- Short hollow shaft in a robot's wrist. It takes torque from a sliding splined tube and drives a bevel gear.
- Datum: the bevel gears' apex, X = 0; all on one axis.
- Bevel gear: bore 25 mm, X = 20 to 60, key 8 x 5 x 18 mm.
- Outer bearings: 25 x 47 x 12 mm at X = 60.5 and 96.5, with a loose spacer between. The second needs a shoulder at 108.5; its inner ring is 32 mm across.
- An inner shaft turns separately in bearings 12 x 21 x 5 (two, X = 30 to 40) and 15 x 24 x 5 (X = 111 to 116). It is 14 mm across between them, 20 mm beyond, to X = 142.
- Splined tube: module 1, 28 teeth, 20 degree involute, 30 mm across the tips, X = 145 to 165, sliding up to 2 mm inward.
- Room: start no nearer than X = 30; bore 48 mm around it beyond X = 108.5.
- 15 N m peak, greased. 400 yearly.

Two shafts share this axis, so the stub carries bearing seats inside and out. I turn it from hollow 42CrMo4 bar and grind the seats.

Outside, a 25.01 mm journal takes gear and bearings. It ends at X = 108.5 on a 31 mm shoulder that touches only the inner ring. Behind it the body grows to 38 mm to surround the spline.

Inside, the front bearings sit in a 21 mm seat, 10 mm deep. Only 2 mm of wall remains there, less than the key seat's 3.1 mm depth, so the key seat starts just behind, over the 15 mm bore. It keeps 1.9 mm under its floor, thanks to the low 5 mm key. The rear bearing has a 24 mm seat.

The internal spline fills the last 20 mm, X = 144 to 164. A groove of 30.8 mm behind it gives the slotting tool its run-out and the tube room to slide, and leaves 3.6 mm of wall.

The part in CadQuery (millimetres):

```python
"""Bend stub. Its axis is Z; z = 0 is its front end, at the brief's X = 30, and z runs the way of X."""

import math
import cadquery as cq

FIT = 0.03
SEAT = 0.01
KEY = (8, 5, 3.1)  # DIN 6885, low form, for a 25 shaft: width, height, depth in the shaft
BACKLASH = 0.1  # by which the teeth of splines and mitre gears are thinned
BEND_SPLINE = (1, 28)
TUBE = 25
TUBE_TIP = 30
# (diameter, where it ends) from z = 0 up
OUTSIDE = [(TUBE + SEAT, 78.5), (31, 80.5), (38, 134)]
INSIDE = [(21, 10), (18, 11), (15, 80), (21, 81), (24, 86), (26.2, 134)]
EDGE = 0.3
RELIEF = (30.8, 110, 114)  # the groove in a blind bore in which a slotting tool runs out: diameter, from, to
TUBE_KEYS = (50.5, 851.5)
TUBE_KEY = 18
BEND_STUB_SEAT = TUBE_KEYS[0] - TUBE_TIP


def contour(steps, inner=False):
    """(radius, z) along the outside or the bore, with a chamfer on each edge that stands proud."""
    sign, points, start = -1 if inner else 1, [], 0
    for k, (d, end) in enumerate(steps):
        a, b = (
            min(EDGE, max(sign * (d - steps[n][0]) / 4, 0)) if 0 <= n < len(steps) else EDGE
            for n in (k - 1, k + 1)
        )
        r = d / 2
        points += [(r - sign * a, start), (r, start + a)] if a else [(r, start)]
        points += [(r, end - b), (r - sign * b, end)] if b else [(r, end)]
        start = end
    return points


def half_tooth(module, teeth, r, backlash=BACKLASH):
    """Half the angle, in degrees, that a 20 degree involute tooth takes at radius r."""
    def involute(a):
        return math.tan(a) - a
    pitch, pressure = module * teeth / 2, math.radians(20)
    return math.degrees(
        (math.pi * module / 2 - backlash) / (2 * pitch)
        + involute(pressure)
        - involute(math.acos(min(pitch * math.cos(pressure) / r, 1)))
    )


def spline_hole(module, teeth):
    """The corners of the hole in which a hobbed spline slides."""
    pitch = module * teeth / 2
    flank = [
        (r, half_tooth(module, teeth, r) + math.degrees(FIT / r))
        for r in (pitch - module, pitch, pitch + 1.1 * module)
    ]
    tooth = [(r, -a) for r, a in flank] + flank[::-1]
    return [
        (r * math.cos(math.radians(360 * k / teeth + a)), r * math.sin(math.radians(360 * k / teeth + a)))
        for k in range(teeth)
        for r, a in tooth
    ]


# the turned piece
stub = (
    cq.Workplane("XZ")
    .polyline(contour(OUTSIDE) + contour(INSIDE, inner=True)[::-1])
    .close()
    .revolve(360, (0, 0), (0, 1))
)
relief_d, relief_from, relief_to = RELIEF
relief = (
    cq.Workplane("XY", origin=(0, 0, relief_from))
    .circle(relief_d / 2)
    .extrude(relief_to - relief_from)
)

# the key seat, from its floor outwards
key_width, key_height, key_depth = KEY
key = (
    cq.Workplane(cq.Plane(origin=(TUBE / 2 - key_depth, 0, BEND_STUB_SEAT), xDir=(0, 0, 1), normal=(1, 0, 0)))
    .slot2D(TUBE_KEY, key_width)
    .extrude(key_height)
)

# the spline, from the relief to the rear end
spline = (
    cq.Workplane("XY", origin=(0, 0, relief_to))
    .polyline(spline_hole(*BEND_SPLINE))
    .close()
    .extrude(OUTSIDE[-1][1] - relief_to)
)

result = stub.cut(relief).cut(key).cut(spline)
```
